- Holds a roller that carries the upper run of a robot's rubber track; 600 a year.
- Datum: the outer face of the hull's side.
- The side and the plate behind it are 12 mm thick together, with holes of 12.2 and 13 mm. There is room for a spanner inside.
- The roller is plastic, 100 mm wide with a plain 16 mm bore. It turns on the axle between 70 and 170 mm from the datum.
- It needs a little end play and must come off from the outside.
- Load: 22 N of track at the roller's middle; allow ten times that for shocks.
- Mud, grit and wading water reach it.

This is a cantilever that is also the roller's bearing, so it is turned in one piece from C45 and zinc-plated.

An M12 tail, 29 mm long, passes the 12 mm of steel and leaves room for a lock nut. A 24 mm shoulder seats against the hull and takes the bending. The body then tapers to 21 mm and ends at 69.7 mm. Round all over, the axle would turn with its lock nut, so the 21 mm body has two milled flats, 18 mm across and 12 mm long. A spanner holds them from outside while the nut is turned from inside. They stop 3.7 mm short of the body's end, so the roller still runs against a full ring.

The journal is 15.85 mm in diameter, which leaves 0.15 mm of play in the roller. It is 100.6 mm long, so the roller has 0.6 mm of end play. With 220 N at the roller's middle, the journal's root sees 220 × 50 / 391 = 28 MPa.

An M8 thread, 16 mm deep in the outer end, takes a screw and washer. That one screw is all that holds the roller on the axle. The skirt outside it must come off first, and the track must be slackened and lifted by 20 mm, because its horns reach 18 mm down into the roller's waist.

The part in build123d (millimetres):

```python
"""Roller axle."""

from build123d import *

PITCH = {3: 0.5, 4: 0.7, 5: 0.8, 6: 1, 8: 1.25, 10: 1.5, 12: 1.75, 16: 2, 20: 2.5}
HULL_Y = 225
DOUBLER_T = 8
TRACK_Y = 345
WHEEL_W = 100
WHEEL_Y = TRACK_Y - WHEEL_W / 2
POST_STUD = 21 + DOUBLER_T
SPANNER, FLATS_Z = 18, (54, 66)
CUT = Mode.SUBTRACT


def outline(corners, plane=Plane.XY, ease=fillet):
    """Sketch through corners (x, y) or (x, y, radius)."""
    if sum(a[0] * b[1] - a[1] * b[0] for a, b in zip(corners, corners[1:] + corners[:1])) < 0:
        corners = corners[::-1]
    with BuildSketch(plane) as sketch:
        Polygon(*[c[:2] for c in corners], align=None)
        for corner in corners:
            if corner[2:]:
                ease(sketch.vertices().sort_by_distance((*corner[:2], 0))[0], corner[2])
    return sketch.sketch


def half_section(*corners):
    """Sketch to revolve about Z, through (diameter, z) or (diameter, z, chamfer)."""
    return outline([(d / 2, *rest) for d, *rest in corners], Plane.XZ, chamfer)


def blind_threads(places, d, depth):
    """Tapped holes, drilled three pitches deeper."""
    core, floor = d - PITCH[d], -depth - 3 * PITCH[d]
    with BuildPart(mode=Mode.PRIVATE) as tool:
        revolve(half_section((0, 0), (d, 0), (d, -depth), (core, -depth), (core, floor), (0, floor - 0.3 * core)))
    with Locations(*places):
        add(tool.part, mode=CUT)


WALL_STUD = [(0, -POST_STUD), (12, -POST_STUD, 1.2), (12, 0)]

collar = WHEEL_Y - HULL_Y - 0.3
end = collar + WHEEL_W + 0.6
with BuildPart() as axle:
    revolve(half_section(*WALL_STUD, (24, 0, 0.5), (24, 10), (21, 20), (21, collar, 0.5), (15.85, collar), (15.85, end, 0.8), (0, end)))
    blind_threads([(0, 0, end)], 8, 16)
    for s in (-1, 1):  # flats to hold the axle while its lock nut is turned
        with Locations((0, s * (SPANNER / 2 + 5), sum(FLATS_Z) / 2)):
            Box(24, 10, FLATS_Z[1] - FLATS_Z[0], mode=CUT)

result = axle.part
```
